Each arm of a fast picking robot needs a straight beam from its shoulder to its elbow. Measured from the shoulder's axis, one clamp is centred at 0, grips 42 mm and sits in a body that reaches 27 mm to either side. The other is centred at 480 mm and is 25 mm long. Both have a round 22 mm bore. At 0 and at 480 mm a 4 mm pin enters from the same side, parallel to the shoulder's axis, and sets the two ends in line. The elbow pushes back with up to 106 N across the beam, reversing at every one of 70 picks a minute, and may give 3 mm at most. Scraps and dust fall on it, and a bought ribbed plastic plug closes each end. Build 60 a year.

Stiffness decides this one: 106 N and 3 mm ask for at least 35 N/mm at the elbow, within a 22 mm outside diameter.

Drawn steel tube with a 2 mm wall has I = 6,350 mm⁴. From the clamp's edge, 459 mm out, that gives 3EI/L³ = 41 N/mm, or 2.6 mm. Aluminium of the same section gives a third of that and fails. The root sees 106 × 459 / 577 = 84 MPa, low for S355 even with the load reversing.

The tube is sawn 530.5 mm long. It ends flush with the elbow clamp and runs 38 mm behind the shoulder's axis, 11 mm past the clamp's body. Two holes in one wall, 480 mm apart, are reamed to 4.02 mm so that the pins slide in without play that matters. They lie on the side of the tube, near the neutral line of the bending. Black powder coat stops rust on the outside, and the clamped lengths stay bare for grip. The powder doesn't reach down the 18 mm bore, so there the plugs keep wet scraps out.

CAD program (CadQuery, mm):

```python
"""Arm tube."""

import cadquery as cq

SLIP = 0.02
ARM_L, ARM_TAIL, ARM_D, ARM_WALL = 480, 38, 22, 2
DOWEL_D = 4
DOWEL_HOLE = DOWEL_D + SLIP
BLOCK_T = 25

tube = (
    cq.Workplane("XY", origin=(0, 0, -ARM_TAIL))
    .circle(ARM_D / 2)
    .circle(ARM_D / 2 - ARM_WALL)
    .extrude(ARM_TAIL + ARM_L + BLOCK_T / 2)
)
dowel_holes = (
    cq.Workplane("XZ")
    .pushPoints([(0, 0), (0, ARM_L)])
    .circle(DOWEL_HOLE / 2)
    .extrude(ARM_D)
)

result = tube.cut(dowel_holes)
```
